- Takes the finger motor's torque to the worm shaft of a prosthetic hand.
- The motor's gear has 24 teeth, module 0.5, 20 degrees, 3.6 mm wide. Its axis is 12.5 mm from the worm's.
- Worm shaft: 3.96 mm round, with two flats 2.86 mm apart over its last 3.6 mm.
- At peak the shaft needs 0.5 N m, at up to about 615 rpm, in both directions.
- A palm cover that gives under a gripped object lies 7.6 mm from the shaft's axis.
- Greased, and closed in by the covers.
- It must run true and not rattle on the shaft.
- One a hand, 300 hands a year.

12.5 mm of centres at module 0.5 makes 50 teeth in the pair, so this gear gets 26. Its tips are at 7 mm radius, which leaves 0.6 mm to the cover.

The tooth force is 0.5 / 0.0065 = 77 N, and the root stress 77 / (3.6 × 0.5 × 0.35), about 120 MPa. That is easy for 42CrMo4. The blank is a plain disc, 3.6 mm wide like its mate, with no hub, so it can be hobbed straight through.

The bore is 4 mm round with two broached flats 3 mm apart. The round part has 0.04 mm of play and keeps the gear true. The flats have 0.14 mm and only drive; retaining compound fills that gap, so the gear doesn't knock when the motor reverses. The teeth are thinned by 0.05 mm for backlash.

CAD program (CadQuery, mm):

```python
"""Worm pinion."""

import math
import cadquery as cq

SHAFT_D = 4
SHAFT_FLATS = 3
GEAR_WIDTH = 3.6
SPUR_MODULE = 0.5
BACKLASH = 0.05
PINION_TEETH = 26


def polar(r, angle):
    return r * math.cos(angle), r * math.sin(angle)


def two_flats(d, across):
    """A round of diameter d with a flat above and below."""
    u, v = math.sqrt(d * d - across * across) / 2, across / 2
    return (
        cq.Workplane("XY")
        .moveTo(u, -v)
        .threePointArc((d / 2, 0), (u, v))
        .lineTo(-u, v)
        .threePointArc((-d / 2, 0), (-u, -v))
        .close()
    )


def teeth(module, count, backlash=BACKLASH, pressure=20, root=1.25):
    """Involute teeth, the first on the x axis."""
    pitch_r = module * count / 2
    base_r, root_r, tip_r = pitch_r * math.cos(math.radians(pressure)), pitch_r - root * module, pitch_r + module

    def involute(r):
        a = math.acos(min(base_r / r, 1))
        return math.tan(a) - a

    def half(r):
        return (math.pi * module / 2 - backlash) / 2 / pitch_r + involute(pitch_r) - involute(r)

    step = 2 * math.pi / count
    profile = cq.Workplane("XY").moveTo(*polar(root_r, -half(root_r)))
    for k in range(count):
        mid = k * step
        profile = (
            profile
            .lineTo(*polar(base_r, mid - half(base_r)))
            .threePointArc(polar(pitch_r, mid - half(pitch_r)), polar(tip_r, mid - half(tip_r)))
            .threePointArc(polar(tip_r, mid), polar(tip_r, mid + half(tip_r)))
            .threePointArc(polar(pitch_r, mid + half(pitch_r)), polar(base_r, mid + half(base_r)))
            .lineTo(*polar(root_r, mid + half(root_r)))
            .threePointArc(polar(root_r, mid + step / 2), polar(root_r, mid + step - half(root_r)))
        )
    return profile.close()


bore = two_flats(SHAFT_D, SHAFT_FLATS).extrude(GEAR_WIDTH)

result = teeth(SPUR_MODULE, PINION_TEETH).extrude(GEAR_WIDTH).cut(bore)
```
